The handlebar of a walk-behind harvester is a bent tube with one end on each side of the machine. This part holds one end to the machine's leg and lets the user choose the grip height. Datum: the tube's rear bolt.

- Tube: 25.4 mm across, with two 9 mm cross holes 130 mm apart.
- The tube must stand at 5, 13 or 21 degrees, rising rearward, by moving one bolt only.
- Leg: upright aluminium tube with an 80 mm wide outer face, whose rear edge is 151 mm ahead of the datum.
- A hexagon bolt head, 13 mm across flats, sits on that face 191 mm ahead and 89 mm below. Keep a spanner's access.
- Load: 150 N down at the grip, 955 mm behind the datum.
- Make 50 a year, for damp greenhouses.

One flat plate can do this: it lies on the leg's outer face and reaches back beside the tube. I cut it by laser from 8 mm 6061-T6, which welds to the aluminium leg, and tumble it because hands come near.

The tube swings about the rear hole. Three front holes lie on a 130 mm radius round it, 8 degrees apart, so moving the front bolt sets the height. All are 9 mm, for M8 bolts.

Bending is greatest at the leg's rear edge: 150 N x 1,106 mm = 166 N m. The plate is 94 mm high there, so the stress is 166,000 / 11,700 = 14 MPa, low even for metal softened by welding. Toward the rear bolt, where the moment has fallen, it tapers to 40 mm.

It overlaps the leg by 60 mm and stops 20 mm short of the front edge, so a fillet weld can run round on flat metal. Its lower edge clears the bolt head by about 12 mm.

The model, in FreeCAD:

```python
"""Handlebar plate. The handlebar swings about the rear bolt; the front one picks one of three heights.

X points rearward and Y up. The origin is the machine's, so the rear bolt, the brief's datum, lies at X 1175.9, Y 559.0.
"""

import math
import FreeCAD as App
import Part
from FreeCAD import Vector


def sin(angle):
    return math.sin(math.radians(angle))


def cos(angle):
    return math.cos(math.radians(angle))


def polar(radius, angle, centre=(0, 0)):
    return centre[0] + radius * cos(angle), centre[1] + radius * sin(angle)


CLEAR = {3: 3.4, 4: 4.5, 5: 5.5, 6: 6.6, 8: 9, 10: 11}
HANDLEBAR_PLATE_T = 8
HANDLEBAR_START = (1020, 523)
HANDLEBAR_SLOPES = (13, 37)
HANDLEBAR_BOLTS = (30, 160)
HANDLEBAR_HOLES = [polar(d, HANDLEBAR_SLOPES[0], HANDLEBAR_START) for d in HANDLEBAR_BOLTS]


def outline(points, thickness, radius=0):
    """A flat plate with all its outline's corners rounded."""
    corners = [Vector(x, y, 0) for x, y in points]
    wire = Part.makePolygon(corners + corners[:1])
    plate = Part.Face(wire).extrude(Vector(0, 0, thickness))
    if radius:
        upright = [e for e in plate.Edges if e.BoundBox.ZLength > thickness / 2]
        plate = plate.makeFillet(radius, upright)
    return plate


def holes(plate, points, diameter, thickness):
    """Round holes through the plate."""
    return plate.cut([Part.makeCylinder(diameter / 2, thickness + 2, Vector(x, y, -1)) for x, y in points])


reach = HANDLEBAR_BOLTS[1] - HANDLEBAR_BOLTS[0]
part = outline([(965, 490), (1065, 490), (1195, 540), (1195, 580), (965, 585)], HANDLEBAR_PLATE_T, 12)
part = holes(
    part,
    [HANDLEBAR_HOLES[1], *[polar(reach, HANDLEBAR_SLOPES[0] + 180 + tilt, HANDLEBAR_HOLES[1]) for tilt in (-8, 0, 8)]],
    CLEAR[8],
    HANDLEBAR_PLATE_T,
)

result = part
Part.show(result)
```
